A turntable's disc turns 21 mm above a fixed plate, and posts between the two must end its travel at 95° either way: one stands on the plate and two hang under the disc, all centred on a 560 mm circle. At mid-travel each hanging post's centre is 99.1° round the circle from the fixed one, and both plates offer an M6 thread, at least 7 mm deep, at each post's centre. If the drive stalls against the stop, the posts push on each other with 900 N; the place is dry and closed in, and 30 posts are needed a year.

The posts must touch 4.1° before their centres would meet. On a 280 mm radius that is a 20 mm chord, so each post is 20 mm in diameter. One design serves all three places.

A height of 17 mm leaves 4 mm to the opposite plate and lets two posts overlap by 13 mm, so they meet on their flanks and not at an edge. The screw's head sits in an 11 mm counterbore, 0.5 mm below the top. An M6 × 16 clamps 10.5 mm of steel and has 5.5 mm left for the thread.

Tightened to 10 N·m, the screw pulls with about 8 kN. Friction at 0.15 then holds 1.2 kN, more than the 900 N push, so the screw isn't loaded in shear.

C45 bar resists denting where round meets round. Turning gives the flank, both 0.4 mm chamfers and the stepped hole; blackening is enough in a dry place.

The model, in FreeCAD:

```python
"""Stop post."""

import FreeCAD as App
import Part
from FreeCAD import Vector

STOP_D = 20
STOP_HIGH = 17
CLEARANCE = {2.5: 2.9, 3: 3.4, 4: 4.5, 5: 5.5, 6: 6.6, 8: 9}
HEAD_D = {2.5: 4.5, 3: 5.5, 4: 7, 5: 8.5, 6: 10, 8: 13}
LEAD_IN = 0.4
STOP_GRIP = 10.5

STOP_WELL = HEAD_D[6] + 1
STOP_POST = [
    (STOP_D / 2 - LEAD_IN, 0),
    (STOP_D / 2, LEAD_IN),
    (STOP_D / 2, STOP_HIGH - LEAD_IN),
    (STOP_D / 2 - LEAD_IN, STOP_HIGH),
    (STOP_WELL / 2, STOP_HIGH),
    (STOP_WELL / 2, STOP_GRIP),
    (CLEARANCE[6] / 2, STOP_GRIP),
    (CLEARANCE[6] / 2, 0),
]

points = [Vector(r, 0, z) for r, z in STOP_POST]
profile = Part.Face(Part.makePolygon(points + points[:1]))
piece = profile.revolve(Vector(0, 0, 0), Vector(0, 0, 1), 360)

result = piece
Part.show(result)
```
